Carries a wheel on the end of a driven axle. 160 a year.

Distances are outward from the seal sleeve against which the part is clamped.
- Axle: 24.97 mm thick up to 61 mm, with a key 8 mm wide from 8.5 to 53.5 mm, its top 15.5 mm from the axis. Beyond 61 mm, an M20 nut and washer must press on this part, not on the axle.
- Wheel: a steel disc 5 mm thick, inner face at 55.5 mm, with a 60 mm centre hole and four 12.5 mm holes on a 100 mm circle for M12 studs. The studs have a 13 mm knurl, whose ribs stand 0.2 mm higher and cut into this part, and an 18 mm head behind. The wheel leaves room for 145 mm across.
- The gear housing ends at 2 mm, with a 47 mm opening.
- Load: 80 N m of torque; at the tyre, 205 mm from the axis, 1,050 N upward and 840 N sideways.
- Mud and water.

Everything except the keyway and stud holes is round, so the hub is turned from C45 bar, then broached and drilled. Blackening and oil slow the rust.

The neck is 38 mm across, which clears the 47 mm housing opening and leaves 2.7 mm of steel at the keyway's corners. The side force bends it with 172 N m. When that force points outward, the upward force, 58 mm out from the sleeve, adds 61 N m there: 233 N m in all, about 60 MPa with the keyway cut out. A 6 mm radius leads into the flange.

The key takes 80 N m / 12.5 mm = 6.4 kN. On 37 mm of straight length and 3 mm of height that is 58 MPa.

The flange is 124 mm across and 10 mm thick, so the 18 mm stud heads have full support. Its 13 mm holes grip the studs' knurls. A 59.8 mm pilot centres the wheel, so the studs need not.

The total length is 62 mm, 1 mm past the axle's seat. The nut therefore clamps the hub.

CAD program (build123d, mm):

```python
"""Hub."""

from build123d import *

TRACK = 660
BODY_W = 406
BEARINGS = {"6205": (25, 52, 15, 33.6), "6001": (12, 28, 8, 17.1)}  # bore, outside, width, inner ring
KEYS = {"gear": (8, 7, 4, 25), "hub": (8, 7, 4, 45), "lay": (5, 5, 3, 16)}  # DIN 6885: width, height, depth in the shaft, length
LEAD_IN = 0.5
NOSE_BEARING_Z = 44
AXLE_D = 25
SLEEVE_Z = NOSE_BEARING_Z + BEARINGS["6205"][2]
SLEEVE_L = 10
WHEEL_Z = (TRACK - BODY_W) / 2
RIM_T = 2.5
HUB_Z, HUB_NECK, HUB_FILLET, HUB_EDGE, PILOT_PLAY = SLEEVE_Z + SLEEVE_L, 38, 6, 1, 0.2
HUB_FLANGE, HUB_FLANGE_T, HUB_PILOT, PILOT_L, STUD_CIRCLE, STUD_KNURL = 124, 10, 60, 6.5, 100, 13  # four-stud face, 60 on 100
HUB_FACE = WHEEL_Z - RIM_T - HUB_Z
HUB_L = HUB_FACE + PILOT_L
STUDS = [(s * STUD_CIRCLE / 2, 0) for s in (1, -1)] + [(0, s * STUD_CIRCLE / 2) for s in (1, -1)]


def half_section(*points):
    """The outline (radius, z) of a round piece."""
    with BuildSketch(Plane.XZ) as sketch:
        Polygon(*points, align=None)
    return sketch.sketch


def keyway_top(key, bore):
    width, height, depth, length = KEYS[key]
    return bore / 2 - depth + height + 0.3


def bore_section(bore, length):
    """A bore with a lead-in at each end."""
    r = bore / 2
    return half_section((0, 0), (r + LEAD_IN, 0), (r, LEAD_IN), (r, length - LEAD_IN), (r + LEAD_IN, length), (0, length))


neck, flange, pilot, back, edge = HUB_NECK / 2, HUB_FLANGE / 2, (HUB_PILOT - PILOT_PLAY) / 2, HUB_FACE - HUB_FLANGE_T, HUB_EDGE
with BuildPart() as hub:
    with BuildSketch(Plane.XZ) as section:
        Polygon((0, 0), (neck - LEAD_IN, 0), (neck, LEAD_IN), (neck, back), (flange - edge, back), (flange, back + edge), (flange, HUB_FACE - edge), (flange - edge, HUB_FACE),
                (pilot, HUB_FACE), (pilot, HUB_L - edge), (pilot - edge, HUB_L), (0, HUB_L), align=None)
        fillet(section.vertices().sort_by_distance((neck, back, 0))[0], HUB_FILLET)
    revolve(axis=Axis.Z)
    revolve(bore_section(AXLE_D, HUB_L), Axis.Z, mode=Mode.SUBTRACT)
    Box(keyway_top("hub", AXLE_D), KEYS["hub"][0], HUB_L, align=(Align.MIN, Align.CENTER, Align.MIN), mode=Mode.SUBTRACT)
    with Locations(*STUDS):
        Hole(STUD_KNURL / 2)

result = hub.part
```
